The outer joint of a robot leg turns on a hollow pin in two ball bearings. At one end the pin stops short inside its bearing, and something must hold the inner ring on the pin and shield the opening. Measure outwards from that inner ring's outer face.

- Inner ring: 15 mm bore, about 17.9 mm outside. It turns with the pin.
- Pin: ends 2 mm inside the ring and has an M4 thread, 8.5 mm deep, on its axis.
- Fork: stands still round the bearing. Its bore is 24 mm and its outer face lies 3.6 mm out. The part may not rub on the fork or on the bearing's outer ring.
- Motion: 90° to and fro, indoors, with some dust.
- The joint must open with a hand tool from outside.
- Quantity: eight a year.

All its faces are round about one axis, so it is turned complete from 7075-T6 bar.

The inner end is a 14.97 mm spigot, 1.5 mm long, which centres the cap in the ring's bore. It stops 0.5 mm short of the pin. The screw therefore clamps the ring and doesn't pull the cap against the pin's end.

A 17.5 mm neck bears on the ring's face. It is smaller than the ring's 17.9 mm, so it can't touch the shield or the outer ring. The neck carries the head out to 5.1 mm, 1.5 mm clear of the fork's face.

The head is 23 mm across and 2 mm thick, and hides all but a 0.5 mm rim of the fork's bore. That keeps out coarse dirt but is no seal. An M4 countersunk screw lies flush in it, and a 16 mm long one has 6.9 mm of thread in the pin.

The model, in CadQuery:

```python
"""Pin cap. z points outwards; the inner ring's outer face lies at z = -4.6."""

import cadquery as cq

SLIP = 0.03
LEAD = 0.4
CLEARANCE = {2: 2.4, 2.5: 2.9, 3: 3.4, 4: 4.5}
KNUCKLE_BEARING = (15, 24, 5)
BEARING_FLANGE = 1.1
NOSE_HALF = 29
NOSE_GAP = 21.5
PIN_CAP_D = 23
PIN_CAP_T = 2.5
RACE_SHOULDER = 17.5
PIN_HALF, SPACER_END = NOSE_HALF + 1, NOSE_GAP - BEARING_FLANGE
RACE_HALF = SPACER_END + KNUCKLE_BEARING[2]

PIN_D = KNUCKLE_BEARING[0] - SLIP
CAP_SEAT = RACE_HALF - PIN_HALF

cap = (
    cq.Workplane("XY", origin=(0, 0, 0.5))
    .circle(PIN_CAP_D / 2)
    .extrude(PIN_CAP_T - 0.5)
    .faces(">Z").edges().chamfer(0.8)
    .faces("<Z").workplane()
    .circle(RACE_SHOULDER / 2)
    .extrude(0.5 - CAP_SEAT)
    .faces("<Z").workplane()
    .circle(PIN_D / 2)
    .extrude(1.5)
    .faces("<Z").edges().chamfer(LEAD)
    .faces(">Z").workplane()
    .cskHole(CLEARANCE[4], 2.24 * 4, 90)
)

result = cap
```
